This rail runs along the front and the rear of a machine frame, under the edge of a 12.7 mm deck. The deck goes on after the drive is in, and must come off again.

Datum is the plate axis, with the floor as z = 0. The rail's centre line is y = ±440. It ends against posts 50 mm wide, at x = -465 and x = 380. The deck's underside is at z = 772.3, and its countersunk M8 screws are at x = -250, 0 and 250 on the centre line.

A door closes the side below each rail. Its safety switch fits against the rail's underside with two M4 screws at x = -59 and -39, also on the centre line.

Count on 70 kg of deck, pan and water spread along a rail, and a 100 kg fitter standing at mid-span. Slurry and rinse water are about. Make 120 a year.

Square hollow section of S235, 50 x 50 x 4 mm, is as wide as the posts and gives a flat seat for the deck. It is sawn to 845 mm, drilled, welded in and painted with the frame. With the fitter at mid-span and the rest spread, the stress is (981 x 845/4 + 690 x 845/8) / 9,800 = 29 MPa.

The deck has to be removable, and M8 cut straight into a 4 mm wall would have only three turns. So the top wall has three 11 mm holes for M8 rivet nuts.

The switch's M4 screws are lighter and finer. They get threads in the bottom wall itself, with more than five turns.

Each hole goes through one wall only. All of them lie on the centre line, so the same rail serves front and rear.

CAD program (FreeCAD, mm):

```python
"""Low rail. The origin is the middle of its left end, at the brief's x = -465 and z = 747.3; here z runs along the brief's x, and y points up."""

import FreeCAD as App
import Part
from FreeCAD import Vector

SHEET = 1.9
HEAVY_SHEET = 3.04
TUBE = 50
TUBE_WALL = 4
TUBE_R = 6
FRAME_X0 = -515
FRAME_Y = 465
LEFT_X = FRAME_X0 + TUBE / 2
MID_X = 405
RAIL_Y = FRAME_Y - TUBE / 2
DECK_SCREWS = [(x, y) for x in (-250, 0, 250) for y in (-RAIL_Y, RAIL_Y)] + [(LEFT_X, -150), (LEFT_X, 150)]
DOOR_X = -49
INTERLOCK_SCREWS = [(-10, 0), (10, 0)]
RIVET_NUTS = {"Deck rivet nut": (8, 11, 16, TUBE_WALL), "Backplate rivet nut": (5, 7, 11, HEAVY_SHEET), "Hood rivet nut": (4, 6, 10, SHEET)}


def block(x0, x1, y0, y1, z0, z1, r):
    """A rectangle with corners of radius r, extruded from z0 to z1."""
    box = Part.makeBox(x1 - x0, y1 - y0, z1 - z0, Vector(x0, y0, z0))
    return box.makeFillet(r, [e for e in box.Edges if e.BoundBox.ZLength > (z1 - z0) / 2])


def box_tube(w, h, length):
    """Hollow section along z from 0, w along x."""
    outer = block(-w / 2, w / 2, -h / 2, h / 2, 0, length, TUBE_R)
    inner = block(TUBE_WALL - w / 2, w / 2 - TUBE_WALL, TUBE_WALL - h / 2, h / 2 - TUBE_WALL, 0, length, TUBE_R - TUBE_WALL)
    return outer.cut(inner)


start = FRAME_X0 + TUBE
part = box_tube(TUBE, TUBE, MID_X - TUBE / 2 - start)
holes = [
    Part.makeCylinder(RIVET_NUTS["Deck rivet nut"][1] / 2, TUBE, Vector(0, 0, x - start), Vector(0, 1, 0))
    for x, y in DECK_SCREWS if y == RAIL_Y
]
holes += [
    Part.makeCylinder(4 / 2, TUBE, Vector(0, 0, DOOR_X + x - start), Vector(0, -1, 0))
    for x, _ in INTERLOCK_SCREWS
]

result = part.cut(holes)
Part.show(result)
```
